The battery of our roof robot slides in through a hatch. Once the hatch is shut, this piece on its inside must keep the battery from sliding back.

Distances are from the hatch's inner face and from the lower edge of the opening, which is 240 mm wide. The battery is 225 mm wide and centred; its end face lies 50.5 mm in. Its plug and handle stick out toward the hatch from 49 mm up. A foam pad 6 mm thick goes between, and should be squeezed to 4.

The hatch is 1.5 mm painted aluminium sheet, held by screws 258 mm apart near its lower edge, and it may bulge there. The battery weighs 4.4 kg and may lean on the piece with its full weight when the machine is stood on end. 150 a year.

A channel bridges the gap and stiffens the hatch at the same time. I make it from 2 mm 5052, laser cut and bent twice. It is the same metal as the hatch, so it can be spot welded on through its rear flange and painted along with it, with no screw heads outside.

The depth follows from the gap: 50.5 less 4 for the squeezed foam gives 46.5 mm. It is 200 mm long, which passes the 240 mm opening and braces most of the sheet between the lower screws.

Both flanges stand 32 mm high, enough for a 24 mm strip of foam. Set 8 mm above the opening's edge, the channel ends at 40 mm and leaves the plug and handle about 9 mm. The battery's 43 N spread over that foam are a light load for 2 mm sheet.

The model, in OpenSCAD:

```openscad
/*
Battery stop. Spot welded to the hatch, which it stiffens between the lower screws.
Origin: the hatch's inner face, at the channel's underside.
*/

$fn = 96;
eps = 0.01;

LENGTH = 1900;
INNER_Y = 765;
OUTER_Y = 880;
BATTERY = [225, 154, 71];
TRAY_T = 2;
BATTERY_STOP = [200, 32];
PAD_GAP = 4;
BATTERY_Y = (INNER_Y + OUTER_Y) / 2;

BATTERY_STOP_Y = BATTERY_Y + BATTERY[1] / 2 + PAD_GAP;

long = BATTERY_STOP[0];
high = BATTERY_STOP[1];
deep = LENGTH / 2 - BATTERY_STOP_Y;

// A rectangle from the origin, its two lower corners rounded.
module trough(width, height, r) {
    hull() {
        for (x = [r, width - r])
            translate([x, r]) circle(r);
        translate([0, r]) square([width, height - r]);
    }
}

// The section of a folded channel, open at the top, inner radius t.
module folded(width, height, t) {
    difference() {
        trough(width, height, 2 * t);
        translate([t, t]) trough(width - 2 * t, height - t + eps, t);
    }
}

translate([0, -deep, 0])
    rotate([90, 0, 90])
        linear_extrude(long, center = true)
            folded(deep, high, TRAY_T);
```
